Between the two plastic cups of an instrument housing runs a coloured band, which also has to line the cups up. Heights count from the lower cup's rim.

- Both cups are 65 mm round with four grip flutes on the diagonals. Each flute rises 4.5 mm and dies out 21° to either side. The walls are 2 mm thick, and the insides narrow by 1.5° in the lower cup and 2.5° in the upper.
- The upper cup's rim hangs at 2 mm on supports of its own. It must not rest on the band.
- The band is fixed to the lower cup for good. The upper cup comes off for repair.
- Magnets and a steel plate, 57.5 mm in diameter, stand inside, up to 7.5 mm, and are already there when the band goes on.
- No 1 mm wire may get in at the joint.
- The cups are PC-ABS. Moulding tools open straight; 5,000 a year.

Moulding the ring from the cups' own PC-ABS, in red, lets solvent cement fuse it to the lower cup.

The visible band is 1.5 mm thick and repeats the cups' fluted outline, so grip and shape run on across the joint. It leaves an open seam of 0.5 mm under the upper cup, which takes up tolerances. Its outer edges are rounded by 0.5 mm.

Behind the band a lip stands 2 mm up and 2 mm down. It follows the same flutes, 0.2 mm inside the cups' walls at the rim; their taper uses up part of that. The lip centres both cups, keeps them from turning and blocks the seam against a wire.

The lip is 1.1 to 1.2 mm thick, measured radially. Its bore is never less than 58.2 mm, so the ring drops over the 57.5 mm magnets with 0.35 mm all round. The bore has 1° of draft.

The model, in CadQuery:

```python
"""Trim ring. Here z = 0 is the middle of the band, 0.75 mm above the lower cup's rim."""

import math
import cadquery as cq

CUP_D = 65
BAND_T = 1.5
WALL = 2
DRAFT = 1
BAND_R = 0.5
FLUTE_RISE, FLUTE_ANGLE = 4.5, 21
LIP_T, LIP_H, LIP_PLAY = 1.2, 2, 0.2


def tan(angle):
    return math.tan(math.radians(angle))


def polar(radius, angle):
    return radius * math.cos(math.radians(angle)), radius * math.sin(math.radians(angle))


def fluted(radius):
    """A circle with four raised flutes on the diagonals."""
    points = [
        polar(radius + FLUTE_RISE * math.cos(min(abs(a % 90 - 45) / FLUTE_ANGLE, 1) * math.pi / 2) ** 2, a)
        for a in range(90, 450, 5)
    ]
    return cq.Workplane("XY").spline(
        points, periodic=True, parameters=list(range(len(points) + 1)), makeWire=True
    )


LIP_R = CUP_D / 2 - WALL - LIP_PLAY


def trim_ring_outside():
    band = fluted(CUP_D / 2).extrude(BAND_T / 2, both=True).faces("|Z").edges().fillet(BAND_R)
    lips = fluted(LIP_R).extrude(BAND_T / 2 + LIP_H, both=True)  # the lips locate both cups
    return band.union(lips)


def trim_ring_room():
    top = BAND_T / 2 + LIP_H
    sections = [
        fluted(LIP_R - LIP_T + (top - z) * tan(DRAFT)).val().moved(cq.Location(cq.Vector(0, 0, z)))
        for z in (-top, top)
    ]
    return cq.Workplane(obj=cq.Solid.makeLoft(sections))


result = trim_ring_outside().cut(trim_ring_room())
```
